Each robot has one opening in the side of its wrist casting, 30 mm across, that must be closed against fingers and dropped parts. We need 2,000 covers a year.

The casting offers a flat face. Take the wrist axis on that face as datum:
- the opening is centred at (13, 0);
- two M3 threads, at least 6 mm deep, lie at (-10, 0) and (36, 0);
- the face ends at x = 58.3, where the casting steps up, and on the side of negative x at 43 mm from the datum all round, where the casting's edge rounds away.

A thin light-coloured lid will be taped on top to hide the screws, and must come off for service. The cover turns with the wrist close to people's hands, so it may have no sharp edges or projecting heads. It carries no load beyond knocks. The place is indoors and dry.

A shallow shell does the job, moulded in PC-ABS because it will be knocked and handled.

The base is 100 mm long and 83 mm wide, and ends at x = 58, just short of the casting's step. From there the flanks lean inward over a height of 17 mm, so there is no upright edge to catch a hand and the shell leaves its mould freely. The base's two rear corners reach 42.5 mm from the wrist axis and so end 0.5 mm inside the casting's rounded edge. Corners that reach 44 mm would hang 1 mm over it, where a hand can catch on them.

Both screws stand in wells with 2.5 mm floors, inside bosses that reach down to the casting. Tightening them squeezes solid plastic and does not bend the roof. An M3×8 has 5.5 mm of thread below.

The top is still 67 mm long, enough for one lid to span both wells. Its recess is 1.5 mm deep, follows the top's outline and leaves 2 mm of roof. The lid has at least 0.2 mm of play all round. No feature crosses the direction of draw, so a plain two-part mould is enough.

The part in CadQuery (millimetres):

```python
"""Wrist cap."""

import math
import cadquery as cq

CAP_SCREWS = ((-10, 0), (36, 0))
COVER_WALL = 2
LID_SEAT = 1.5
WELL_FLOOR = 2.5
WRIST_CAP = ((0, (-2, 1.5, 40), (41, 17, 17)), (9, (-4, 5, 31), (38, 12, 16)), (17, (-2, 7, 18), (35, 7, 12)))  # z, rear and front corners (x, y, r); the base's rear ones reach 42.5 from the wrist axis, and the casting's face 43


def turned(points):
    return cq.Workplane("XZ").polyline(points).close().revolve(360, (0, 0, 0), (0, 1, 0))


def post(r, z0, z1, draft):
    """A cone of radius r at z0 that widens toward z1."""
    return turned([(0, z0), (r, z0), (r + abs(z1 - z0) * math.tan(math.radians(draft)), z1), (0, z1)])


def belt(z, *circles):
    """The outline drawn tight round circles (x, y, r), given anticlockwise."""
    pairs = list(zip(circles, circles[1:] + circles[:1]))
    normals = [math.degrees(math.atan2(b[1] - a[1], b[0] - a[0]) - math.acos((a[2] - b[2]) / math.dist(a[:2], b[:2]))) for a, b in pairs]

    def rim(c, angle):
        return c[0] + c[2] * math.cos(math.radians(angle)), c[1] + c[2] * math.sin(math.radians(angle))

    outline = cq.Workplane("XY", origin=(0, 0, z)).moveTo(*rim(circles[0], normals[-1]))
    for (a, b), start, end in zip(pairs, normals[-1:] + normals, normals):
        outline = outline.threePointArc(rim(a, start + (end - start) % 360 / 2), rim(a, end)).lineTo(*rim(b, end))
    return outline.close().val()


def lofted(wires, ruled=False):
    return cq.Workplane(obj=cq.Solid.makeLoft(wires, ruled))


def screw_well(floor, top, bottom=-1):
    """A moulded well for an M3 head, with its hole."""
    return turned([(0, bottom), (1.7, bottom), (1.8, floor), (3.1, floor), (3.1 + (top - floor) / 60, top), (0, top)])


def wrist_cap_outline(row, grow, z):
    _, (x0, y0, r0), (x1, y1, r1) = WRIST_CAP[row]
    return belt(z, (x0, y0, r0 + grow), (x0, -y0, r0 + grow), (x1, -y1, r1 + grow), (x1, y1, r1 + grow))


top = WRIST_CAP[-1][0]
outer = lofted([wrist_cap_outline(k, 0, row[0]) for k, row in enumerate(WRIST_CAP)])

room = lofted([wrist_cap_outline(k, -less, row[0] - (k == 0)) for k, (row, less) in enumerate(zip(WRIST_CAP, (2.2, 3.6, 5)))])
room = room.cut(
    cq.Workplane("XY", origin=(0, 0, top - LID_SEAT - COVER_WALL)).box(160, 160, 50, centered=(True, True, False))
)
for x, y in CAP_SCREWS:
    room = room.cut(post(4.8, -2, top, 1).translate((x, y, 0)))

recess = lofted([wrist_cap_outline(-1, grow, z) for grow, z in ((-1.3, top - LID_SEAT), (-1.1, top + 1))], ruled=True)

result = outer.cut(room).cut(recess)
for x, y in CAP_SCREWS:
    result = result.cut(screw_well(WELL_FLOOR, top).translate((x, y, 0)))
```
